- Holds the air connections on the back of a robotic hand, where 14 tubes from the fingers meet 14 from the controller.
- Datum: middle of the lower edge of the mounting face; x across, y out from the hand, z up.
- Mounting: flat back of the hand, with M3 inserts at x ±25, z 4.5.
- Unions: 14, each with a collar 5.5 mm across and 1 mm thick. On both sides of it stand a hub 4 mm across and 4 mm long, then a 5 mm barb that must stay clear for its tube.
- A separate plate 4 mm thick shuts the collars in from above. It is screwed to this part and follows its hole pattern.
- Load: 30 N along z on any union, up or down.
- Room: 70 mm across, 32 mm out from the hand.
- Dry laboratory; 5 a year.

Fourteen unions in one row would be over 80 mm wide, so they stand in two rows of seven at 6 mm pitch. That leaves 0.5 mm between collars and 1.7 mm of plastic between the 4.3 mm holes.

The shelf is 4 mm thick, the length of a hub, so the lower barbs stand clear. Along its outer edge runs a land 9 mm wide and 1 mm high, as high as a collar. The closing plate rests on it and is screwed into two inserts there.

A 4 mm wall, 58 mm wide, takes the mounting screws beyond the ends of the 43.5 mm shelf, so their heads are free.

A 30 N push on the outer row bends the shelf through the inner holes: 30 × 6 = 180 N mm over 13.4 × 4² / 6 = 36 cubic mm, or 5 MPa averaged over the width. Solid PLA bears that, and the higher stress beside an end hole. It is printed lying on the shelf, so this bending runs along the layers and the holes stand upright.

CAD program (CadQuery, mm):

```python
"""Tube rack."""

import cadquery as cq

PLAY = 0.3
M3_CLEAR = 3.4
INSERT_D = 4
RACK_T = 4
RACK_D = 26
RACK_WALL_H = 9
RACK_PITCH, RACK_PORTS, RACK_ROWS, RACK_SCREW_X = 6, 7, (7.5, 13.5), 25
RACK_W, RACK_R = RACK_PORTS * RACK_PITCH + 1.5, 3
KEEPER_LAND = 9
KEEPER_SCREW_X = 12
HUB = 4
UNION_COLLAR_T = 1


RACK_HOLES = [((k - (RACK_PORTS - 1) / 2) * RACK_PITCH, y) for y in RACK_ROWS for k in range(RACK_PORTS)]
KEEPER_SCREWS = [(side * KEEPER_SCREW_X, RACK_D - KEEPER_LAND / 2) for side in (-1, 1)]
KEEPER_Z = RACK_T + UNION_COLLAR_T


def shelf_outline(start):
    """The rack's shelf, from y = start to its outer edge."""
    return (
        cq.Sketch()
        .push([(0, (start + RACK_D) / 2)])
        .rect(RACK_W, RACK_D - start)
        .reset()
        .vertices(">Y")
        .fillet(RACK_R)
        .reset()
    )


wall = (
    cq.Sketch()
    .push([(0, RACK_WALL_H / 2)])
    .rect(2 * RACK_SCREW_X + RACK_WALL_H - 1, RACK_WALL_H)
    .reset()
    .vertices(">Y")
    .fillet(2)
    .reset()
    .push([(-RACK_SCREW_X, RACK_WALL_H / 2), (RACK_SCREW_X, RACK_WALL_H / 2)])
    .circle(M3_CLEAR / 2, mode="s")
    .reset()
)

rack = (
    cq.Workplane("XY")
    .placeSketch(shelf_outline(0))
    .extrude(RACK_T)
    .union(cq.Workplane("XY").placeSketch(shelf_outline(RACK_D - KEEPER_LAND)).extrude(KEEPER_Z))
    .union(cq.Workplane("XZ").placeSketch(wall).extrude(-RACK_T))
    .cut(cq.Workplane("XY").pushPoints(RACK_HOLES).circle((HUB + PLAY) / 2).extrude(KEEPER_Z))
    .cut(cq.Workplane("XY").pushPoints(KEEPER_SCREWS).circle(INSERT_D / 2).extrude(KEEPER_Z))
)

result = rack
```
